- **Job:** joins one wheel's fixed axle to two suspension arms and a damper on a delivery robot. 240 a year.
- **Datum:** axle centre, in the plane of the arm pivots. x runs fore and aft, z up.
- **Axle:** 15 mm, clamped by an M14 × 1.5 nut on the inboard side against a 20 mm sleeve, whose end is 12 mm outboard of the datum. It has a flat underneath, 6.5 mm from its centre, and brings up to 25 N·m of motor torque.
- **Arms:** pivots at z = −15 and +33. Their bush flanges stand 80.6 mm apart and need 0.6 mm of total end play. Each turns on an 8 × 25 shoulder screw (M6 × 11 thread), of which the arm uses 12 mm.
- **Damper:** eye 12 mm wide, 8 mm bore, at z = 58 and 3 mm inboard, on another 8 × 25 shoulder screw (M6 × 11 thread). A kerb drop may bring 4.3 kN (estimate).
- **Cable guide:** two M4 screws at x = ±14, z = 15, inboard side.
- **Room:** the wheel's hub, 42 mm across, begins 13 mm outboard, and the tyre 19 mm.
- **Environment:** rain, grit, wheel spray.

Every interface must sit true to the axle, so I mill the part from 24 mm thick 6061-T6 and ream the axle bore in the same set-up.

Two bars, 80 mm wide, carry the arm pivots and leave the 0.6 mm end play. Between them the part narrows to a 40 mm waist. Each pivot hole is 8 mm for the first 13 mm, then M6. The shoulder sits in that bore, which takes the bending off the thread. The holes end 12 mm from the middle, so an M8 set screw can pass up between them to the axle's flat and back up the nut's clamp.

On top, a clevis with a 12.2 mm gap takes the damper. Its lugs are 12.8 mm thick: 2,150 N / (8 × 12.8) is 21 MPa of bearing pressure in the plain one. The other lug holds only the screw's M6 thread, so that joint still needs a drop test. Powder coating keeps the spray off. At about 0.08 mm a face it would narrow the axle bore by 0.16 mm, take as much from the end play, and creep under the nut's clamp. So all holes, the bars' ends, the inside of the clevis and the faces under nut, sleeve and the damper screw's head are masked and stay bare. That screw's 25 mm shoulder just spans the gap and the plain lug (12.2 + 12.8 mm), so a coat under its head could keep it from seating.

The model, in build123d:

```python
"""Upright."""

from functools import cache
from build123d import *

SIDES = (-1, 1)
TYRE_D = 254
BEARING_BORE = 15
GUIDE_SCREWS = (14, 15)
GUIDE_TAP = 13
PIVOT_TAP = 15
AXLE_Z = TYRE_D / 2
PIVOT_Y, LOWER_Z, ARM_GAP = 144, 132, 48
ARM_RUN, ARM_FALL = 99, 20
TOWER_HALF = 40
PIN_D = 8
PIN_HOLE = PIN_D + 0.05
PIVOT_BORE_L = 13  # each pivot's shoulder stands so deep in an 8 H7 bore, which takes its bending
UPRIGHT_Y, UPRIGHT_T, UPRIGHT_Z, WAIST, WAIST_Z = PIVOT_Y + ARM_RUN, 24, (-26, 43, 67), 20, (-3, 21)
SHOCK_FOOT = (240, 185)
CLEVIS_GAP = 12.2
CLEVIS_PIN = 25


def facing(point, way, x_dir=None):
    """A place whose z points that way."""
    return Plane(origin=point, x_dir=x_dir, z_dir=way).location


def mirrored(half):
    """An outline that is symmetric about x = 0, from its right half."""
    return [*half, *[(-x, y) for x, y in reversed(half)]]


X = Vector(1, 0, 0)
Y = Vector(0, 1, 0)
LOW = (Align.CENTER, Align.CENTER, Align.MIN)
HIGH = (Align.CENTER, Align.CENTER, Align.MAX)
PIVOTS = [(y, z + up) for y, z in ((PIVOT_Y, LOWER_Z), (UPRIGHT_Y, LOWER_Z - ARM_FALL)) for up in (0, ARM_GAP)]


def upright_outline():
    """Seen along the axle: two pivot bars, the waist between them, and the clevis on top."""
    bottom, shoulder, top = UPRIGHT_Z
    lug, gap = CLEVIS_PIN - CLEVIS_GAP / 2, CLEVIS_GAP / 2
    with BuildSketch() as outline:
        Polygon(*mirrored([(TOWER_HALF, bottom), (TOWER_HALF, WAIST_Z[0]), (WAIST, WAIST_Z[0]), (WAIST, WAIST_Z[1]), (TOWER_HALF, WAIST_Z[1]),
                           (TOWER_HALF, shoulder), (lug, shoulder), (lug, top), (gap, top), (gap, shoulder)]), align=None)
        fillet([v for v in outline.vertices() if abs(v.X) <= WAIST and v.Y < top], 5.5)
        fillet([v for v in outline.vertices() if abs(v.X) == TOWER_HALF or v.Y == top], 2)
    return outline.sketch


@cache
def make_upright():
    """About the axle."""
    eye = (SHOCK_FOOT[0] - UPRIGHT_Y, SHOCK_FOOT[1] - AXLE_Z)
    with BuildPart() as upright:
        extrude(Plane.XZ * upright_outline(), amount=UPRIGHT_T / 2, both=True)
        Cylinder(BEARING_BORE / 2 + 0.01, UPRIGHT_T, rotation=(90, 0, 0), mode=Mode.SUBTRACT)
        with Locations([facing((side * TOWER_HALF, 0, z - AXLE_Z), X * side) for side in SIDES for _, z in PIVOTS[2:]]):
            Hole(PIN_D / 2, PIVOT_BORE_L)
            Hole(6 / 2, PIVOT_BORE_L + PIVOT_TAP)
        for side, d in ((-1, PIN_HOLE), (1, 6)):
            with Locations(facing((0, *eye), X * side)):
                Cylinder(d / 2, TOWER_HALF, align=LOW, mode=Mode.SUBTRACT)
        Cylinder(8 / 2, TOWER_HALF, align=HIGH, mode=Mode.SUBTRACT)
        with Locations([facing((side * GUIDE_SCREWS[0], -UPRIGHT_T / 2, GUIDE_SCREWS[1]), -Y) for side in SIDES]):
            Hole(4 / 2, GUIDE_TAP)
    return upright.part


result = make_upright()
```
